In a wire saw, a round ram lifts the work table through the floor of a coolant pan. The dry feed drive stands underneath. This part is the rim round the opening, to which a rubber bellows is clipped.

- Sizes are from the ram's axis and the upper face of the pan's floor, which is 2 mm stainless sheet.
- The ram is 200 mm in diameter, the hole in the floor 214 mm.
- The bellows' cuff has a 224 mm bore, is 12 mm high and stands on the floor. A 9 mm hose clip tightens it.
- Coolant stands an estimated 21 mm deep here, still to be tested. None may reach the drive, even if the cuff weeps.
- The ram's top, with the bellows' upper flange, comes down to 68 mm above the floor.
- It meets 5% emulsion and magnet swarf all day.
- We need 40 a year.

The cuff sets the outside diameter at 224 mm. Stock tube of 219.1 mm would be too small for it, so the collar is a strip of 2 mm stainless 304, laser cut, rolled and welded shut. The seam has to lie flush outside, or it would lift the cuff and leak. The collar is passivated after it has been welded to the pan.

It is 25 mm high. The cuff needs only 12 mm, but coolant that creeps under the cuff can rise inside to the level in the pan. The rim stands 4 mm above the estimated 21 mm, so it still holds that coolant back. At the table's lowest point 43 mm remain between the rim and the ram's top.

The bore of 220 mm leaves 10 mm all round the ram. It also sets the collar 3 mm back from the edge of the hole, on sound sheet for the weld.

The model, in build123d:

```python
"""Pan collar."""

from collections import namedtuple
from build123d import *

SHEET = 2
COLLAR_D, COLLAR_H = 224, 25
ADD = Mode.ADD
Bevel = namedtuple("Bevel", "size")  # in place of a corner's radius


def outline(corners):
    """A face through corners (u, v) or (u, v, radius)."""
    with BuildSketch() as sketch:
        Polygon(*[tuple(corner[:2]) for corner in corners], align=None)
        for u, v, edge in [corner for corner in corners if any(corner[2:])]:
            vertex = sketch.vertices().sort_by_distance((u, v, 0))[0]
            if isinstance(edge, Bevel):
                chamfer(vertex, edge.size)
            else:
                fillet(vertex, edge)
    return sketch.sketch


def turned(*profile, mode=ADD, place=Pos()):
    """A body of revolution about z through (diameter, z) or (diameter, z, radius)."""
    section = Plane.XZ * outline([(diameter / 2, *rest) for diameter, *rest in profile])
    revolve(place * section, Axis.Z.located(place), mode=mode)


def ring(outside, inside, zs, mode=ADD):
    turned((inside, zs[0]), (outside, zs[0]), (outside, zs[1]), (inside, zs[1]), mode=mode)


with BuildPart() as collar:
    ring(COLLAR_D, COLLAR_D - 2 * SHEET, (0, COLLAR_H))

result = collar.part
```
